A slow litter wheel turns on a fixed axle, and this part joins the wheel's 10 mm gear plate to a sealed self-aligning bearing, 35 × 72 × 23 mm, whose outer ring turns with the wheel. Measured from the plate's inner face, the bearing reaches from 16 mm inboard to 7 mm outboard; the plate has a 90.5 mm centre hole and five equally spaced holes for M10 bolts on a 122 mm circle, and the axle is 45 mm thick outboard of the bearing. The joint carries 4,000 N radially at 1.6 rpm in rain and spray, there is room for 80 mm inboard, 50 mm outboard and 270 mm across, and five are made a year.

Because the outer ring turns under a load of fixed direction, it would creep in a loose seat. The bore is therefore an M7 press fit, 71.98 mm. A 5 mm lip with a 62 mm opening stops the bearing outboard, touches only its outer ring and clears the axle by 8.5 mm. A 72 mm circlip holds the inboard side.

I turn it from S355. Bore and circlip groove are cut in one chucking, so they run true to each other. The wall round the bearing is at least 9 mm, and 8.5 mm at the groove.

A 90 mm spigot centres the gear plate, so the bolts only clamp. The flange is 150 mm across and 12 mm thick, and its five holes are tapped M10, which saves nuts on the inboard side. Zinc plating covers the outside, with the seat masked to keep its fit.

CAD program (CadQuery, mm):

```python
"""Hub. z = 0 is its inboard end and z points outboard; the gear plate's inner face lies at z = 32."""

import math
import cadquery as cq


def sin(degrees):
    return math.sin(math.radians(degrees))


def cos(degrees):
    return math.cos(math.radians(degrees))


def polar(radius, degrees):
    return radius * cos(degrees), radius * sin(degrees)


SCOOPS = 5
WHEEL_Y = 515  # the gear plate's inner face, from the middle of the wheel's width
SPOKE_LEAD = 6
BEARING_OD = 72
BEARING_W = 23
HUB_SEAT_D = BEARING_OD - 0.02  # M7: the outer ring turns under the wheel's weight, and is pressed in
HUB_D, SPIGOT_D, FLANGE_D, FLANGE_T, HUB_PCD = 92, 90, 150, 12, 122
HUB_L, HUB_LIP, HUB_LIP_D, SPIGOT_L = 44, 5, 62, 12
CLIP_GROOVE = 75
CLIP_SLOT = 2.65
HUB_Y = WHEEL_Y + SPIGOT_L - HUB_L
SHOULDER_Y = HUB_Y + HUB_L - HUB_LIP
BEARING_Y = SHOULDER_Y - BEARING_W
WHEEL_TURN = 360 / SCOOPS


def turned(*profile):
    """A body of revolution about z, from (diameter, z) corners."""
    return (
        cq.Workplane("XZ")
        .polyline([(d / 2, z) for d, z in profile])
        .close()
        .revolve(360, (0, 0), (0, 1))
    )


HUB_SCREWS = [polar(HUB_PCD / 2, SPOKE_LEAD + WHEEL_TURN * k) for k in range(SCOOPS)]
HUB_FLANGE_Z = (HUB_L - SPIGOT_L - FLANGE_T, HUB_L - SPIGOT_L)
CLIP_Z = BEARING_Y - HUB_Y

low, high = HUB_FLANGE_Z
hub = turned((HUB_SEAT_D + 2, 0), (HUB_D - 2, 0), (HUB_D, 1), (HUB_D, low), (FLANGE_D - 2, low), (FLANGE_D, low + 1), (FLANGE_D, high), (SPIGOT_D, high), (SPIGOT_D, HUB_L - 1),
             (SPIGOT_D - 2, HUB_L), (HUB_LIP_D, HUB_L), (HUB_LIP_D, HUB_L - HUB_LIP), (HUB_SEAT_D, HUB_L - HUB_LIP), (HUB_SEAT_D, 1))
clip_groove = cq.Workplane("XY").workplane(offset=CLIP_Z).circle(CLIP_GROOVE / 2).extrude(-CLIP_SLOT)
screw_holes = (
    cq.Workplane("XY")
    .workplane(offset=low)
    .pushPoints([(x, -y) for x, y in HUB_SCREWS])
    .circle(5)
    .extrude(FLANGE_T)
)

result = hub.cut(clip_groove).cut(screw_holes)
```
